Behind a motor's stator, a sensor board has to be held at the right distance and angle, and the coil head insulated from the steel housing. Take the stator's rear face as datum. The housing bore is 21 mm. The coil head is 19 mm across and reaches 4.9 mm. The board, 20.8 mm across and 1 mm thick, has its front at 6.4 mm, with a rim notch 2.5 mm wide down to 9.3 mm radius. At the same angle the stator has a lug, 2.2 mm wide and 2 mm high at 9.1 to 10.4 mm radius; the coil head is dented there to clear it. The rear cover's spigot, 19.4 to 20.98 mm across, begins at 7.7 mm and has a notch there, 2.5 mm wide and 2.8 mm deep, which must be found before the cover's last 1.4 mm of travel. Six stiff coil ends reach 1.5 mm past the board's front and have to meet their holes. The coil runs at 125 °C; 20,000 sets are built a year.

The space between coil head and housing is a ring 1 mm wide, so the carrier is a thin tube with a wall of 0.75 mm. Glass-filled PPS insulates, keeps its shape at 125 °C and fills such a wall. At the foot it is 20.8 mm outside and 19.3 mm inside, which leaves 0.15 mm round the coil head. Outside and bore both taper by 0.5° to leave the mould, so about 0.11 mm is left at the head's far end.

It is 6.4 mm long and the board rests on its top edge. A notch in the foot, 2.5 mm wide and 2.15 mm deep, takes the stator's lug. The lug enters 2 mm before the end, and the coil ends reach the board only 1.5 mm before it, so they arrive nearly in line.

Above the notch a key, 2.2 mm wide, rises 3.8 mm. It passes the board and enters the cover's notch by 2.5 mm, well before the last 1.4 mm. Its root has a radius of 0.2 mm, and its tip is chamfered.

The part in CadQuery (millimetres):

```python
"""Board carrier. Insulates the outer head from the housing and spaces the board; its notch and its key both lie at +x."""

import math
import cadquery as cq

BODY_D = 22
LEAD_IN = 0.3
STACK_Z = 10.4
LAMINATION_T = 0.2  # thin strip, for the 1100 Hz of full speed
LAMINATIONS = 178  # a sheet more or less brings the stack within 0.1 of its length
STACK_L = LAMINATIONS * LAMINATION_T
INSULATOR_T = 0.8
STATOR_END = STACK_Z + STACK_L + INSULATOR_T
KEY_W = 2.2
KEY_H = 3.8  # it enters the rear flange before the press land grips
KEY_ROOT = 0.2
KEYWAY_W = 2.5
KEYWAY_THROUGH = 8  # a notch from this radius cuts right through the carrier's wall
LUG_H = 2  # it enters the carrier before the tails enter the board
LUG_PLAY = 0.15  # over its top
NOTCH_DEPTH = LUG_H + LUG_PLAY
OUTER_HEAD_L = 4.9
OUTER_HEAD_END = STATOR_END + OUTER_HEAD_L
BOARD_GAP = 1.5  # leaves 0.4 from the board's sensors to the coil head, and 0.3 from the board to the rear cover's spigot
BOARD_Z = OUTER_HEAD_END + BOARD_GAP
CARRIER_L = BOARD_Z - STATOR_END
CARRIER_D = 20.8
CARRIER_WALL = 0.75
DRAFT = 0.5
CARRIER_TOP_D = CARRIER_D - 2 * CARRIER_L * math.tan(math.radians(DRAFT))


def section(points):
    """A half section (radius, z), to be revolved about z."""
    return cq.Workplane("XZ").polyline(points).close()


foot, top = CARRIER_D / 2, CARRIER_TOP_D / 2
beside_key = (
    cq.Workplane("XY")
    .box(BODY_D, BODY_D, 2 * KEY_H, centered=(True, False, False))
    .edges("|X and <Y and <Z")
    .fillet(KEY_ROOT)
    .translate((0, KEY_W / 2, CARRIER_L))
)
opposite_key = (
    cq.Workplane("XY")
    .box(BODY_D, BODY_D, KEY_H, centered=(True, True, False))
    .translate((-BODY_D / 2, 0, CARRIER_L))
)
# notch for the rear insulator's lug
notch = (
    cq.Workplane("XY")
    .box(2 * KEYWAY_W, KEYWAY_W, NOTCH_DEPTH, centered=(False, True, False))
    .translate((KEYWAY_THROUGH, 0, 0))
)

carrier = (
    section([(foot - CARRIER_WALL, 0), (foot, 0), (top, CARRIER_L), (top, CARRIER_L + KEY_H),
             (top - CARRIER_WALL, CARRIER_L + KEY_H), (top - CARRIER_WALL, CARRIER_L)])
    .revolve(360, (0, 0, 0), (0, 1, 0))
    .cut(beside_key)
    .cut(beside_key.mirror("XZ"))
    .cut(opposite_key)
    .faces(">Z")
    .edges("|X")
    .chamfer(LEAD_IN)
    .cut(notch)
)

result = carrier
```
